Twelve items of labware stand on the glass deck of a pipetting robot, and this frame gives each its place. One a robot, 150 a year.

The places form four columns and three rows, at 137.8 x 110.5 mm. Each takes a base of 127.76 x 85.48 mm, set down by hand. Cameras read codes on the underside through the glass, so nothing may cover it.

Tips must land within 0.5 mm of a well. Each plate therefore has to stand against its front and left walls, pushed by four press-in ball plungers, 4 mm in diameter and 5 mm long, with 3 to 6 N each. Their balls should touch 2.8 mm above the glass.

From the centre of the array, the glass measures 562 x 322 mm, flush with a steel table. Two knobs screw into the table, 176 mm to the rear and 294 mm to the right. Each has a 6 mm shoulder, 7 mm long. A waste slot begins 325 mm to the right.

Users lift the frame out to wash it, wipe it with 70% ethanol, and expect it back within 0.1 mm.

The positions decide the process: twelve nests that must stay true to one another are milled in one plate, 600 x 364 x 8 mm, of anodised 6061. It weighs about 1.8 kg, so it lifts out easily.

Each nest is an open window of 128.3 x 86.1 mm. That gives the plate 0.54 and 0.62 mm of play to drop in, and the plungers then take it up. Their holes, two in the rear wall and two in the right one, are 5 mm deep. The ribs between columns are 9.5 mm wide, so at least 4.5 mm remains behind each hole.

A 6.5 mm hole in every corner removes the radius that a cutter leaves, so the plate bears on straight walls. A 1 mm chamfer on top leads it in.

The knobs' shoulders locate the frame. A reamed 6 mm hole at the right fixes it, and a slot at the rear, 6 x 7 mm, stops it turning but leaves 1 mm of freedom along its length, so the two never fight.

The part in FreeCAD (millimetres):

```python
"""Grid."""

import FreeCAD as App
import Part
from FreeCAD import Vector

RIGHT = Vector(1, 0, 0)
BACK = Vector(0, 1, 0)
UP = Vector(0, 0, 1)
SIDES = (-1, 1)
PLATE = 8
GRID_SIZE = (600, 364)
NEST = (128.3, 86.1)
NEST_PITCH = (137.8, 110.5)
NESTS = [((i - 1.5) * NEST_PITCH[0], (j - 1) * NEST_PITCH[1]) for j in range(3) for i in range(4)]
BALL_Z = 2.8
KNOBS, KNOB_FIT = [(0, 176), (294, 0)], 6


def block(w, h, at=(0, 0)):
    """A block as thick as the plate, centred on a point."""
    return Part.makeBox(w, h, PLATE, Vector(at[0] - w / 2, at[1] - h / 2, 0))


def corner_holes(w, h, d, at):
    """Holes at the corners of a nest, with their seams in its opening."""
    holes = []
    for a in SIDES:
        for b in SIDES:
            point = Vector(at[0] + a * w / 2, at[1] + b * h / 2, 0)
            hole = Part.makeCylinder(d / 2, PLATE, point, UP)
            holes.append(hole.rotated(point, UP, 180 if a > 0 else 0))
    return holes


def slot(at, w, h):
    """A slot along x, through the plate."""
    x, y = at
    r = h / 2
    s = w / 2 - r
    a, b = Vector(x - s, y - r, 0), Vector(x + s, y - r, 0)
    c, d = Vector(x + s, y + r, 0), Vector(x - s, y + r, 0)
    wire = Part.Wire([
        Part.LineSegment(a, b).toShape(),
        Part.Arc(b, Vector(x + s + r, y, 0), c).toShape(),
        Part.LineSegment(c, d).toShape(),
        Part.Arc(d, Vector(x - s - r, y, 0), a).toShape(),
    ])
    return Part.Face(wire).extrude(UP * PLATE)


plate = block(*GRID_SIZE)
plate = plate.makeFillet(8, [e for e in plate.Edges if e.BoundBox.ZLength > PLATE / 2])
plate = plate.cut([block(*NEST, at=n) for n in NESTS])
plate = plate.makeChamfer(1, [e for e in plate.Edges if e.BoundBox.ZMin > PLATE / 2])

cuts = []
for n in NESTS:
    cuts += corner_holes(NEST[0] - 2, NEST[1] - 2, 6.5, n)

# the knobs' shoulders set the grid by a slot and a reamed hole
cuts.append(slot(KNOBS[0], KNOB_FIT + 1, KNOB_FIT))
cuts.append(Part.makeCylinder(KNOB_FIT / 2, PLATE, Vector(*KNOBS[1], 0), UP))

# drilled and reamed with an angle head that stands in the nest
for x, y in NESTS:
    for dx in (-48, 48):
        cuts.append(Part.makeCylinder(4 / 2, 5, Vector(x + dx, y + NEST[1] / 2, BALL_Z), BACK))
    for dy in (-27, 27):
        cuts.append(Part.makeCylinder(4 / 2, 5, Vector(x + NEST[0] / 2, y + dy, BALL_Z), RIGHT))

result = plate.cut(cuts)
Part.show(result)
```
